Service hatches under an outdoor vehicle's chassis must keep out splashed water and mud, and they are opened now and then to reach motor plugs. Design the seal.

- The hatch has a groove round a 220 × 130 mm field with 10 mm corner radii. The groove is 6 mm wide and 2 mm deep.
- The floor sheet lies flat over the whole groove and touches the hatch all round outside it once the screws are tight. Inside the groove is the opening.
- Eight M4 screws hold the hatch, all outside the groove.
- The seal must stay with the hatch when that is taken down, and must not need high screw force.
- 10 a year.

With light screws and a thin floor sheet, the seal has to be soft. Closed-cell foam fits: it shuts out water at low pressure. I cut it from 3 mm sheet. The groove is 2 mm deep, so closing the hatch squeezes it by a third, and the metal faces then stop it from being crushed further.

The ring is 5.4 mm wide in the 6 mm groove, with 0.3 mm free on each side. That makes it easy to lay in and gives the foam a little room to spread. Its outside is 231.4 × 141.4 mm, and the corners follow the groove.

It is one closed ring with no joint to leak. Laser cutting needs no die, which suits ten pieces a year. It is glued into the groove, so it comes down with the hatch.

The model, in OpenSCAD:

```openscad
// Hatch gasket.

$fn = 96;

foam_t = 3;
groove_band = 6;
hatch_window = [220, 130];
opening_r = 10;

module rounded_rectangle(size, r) {
    offset(r = r)
        square([size[0] - 2 * r, size[1] - 2 * r], center = true);
}

// The opening's outline, grown by a margin all round.
module outline(opening, margin) {
    rounded_rectangle([opening[0] + 2 * margin, opening[1] + 2 * margin], opening_r + margin);
}

// A gasket round an opening.
module band(opening, z0, z1, play = 0) {
    translate([0, 0, z0])
        linear_extrude(height = z1 - z0)
            difference() {
                outline(opening, groove_band - play);
                outline(opening, play);
            }
}

band(hatch_window, 0, foam_t, 0.3);
```
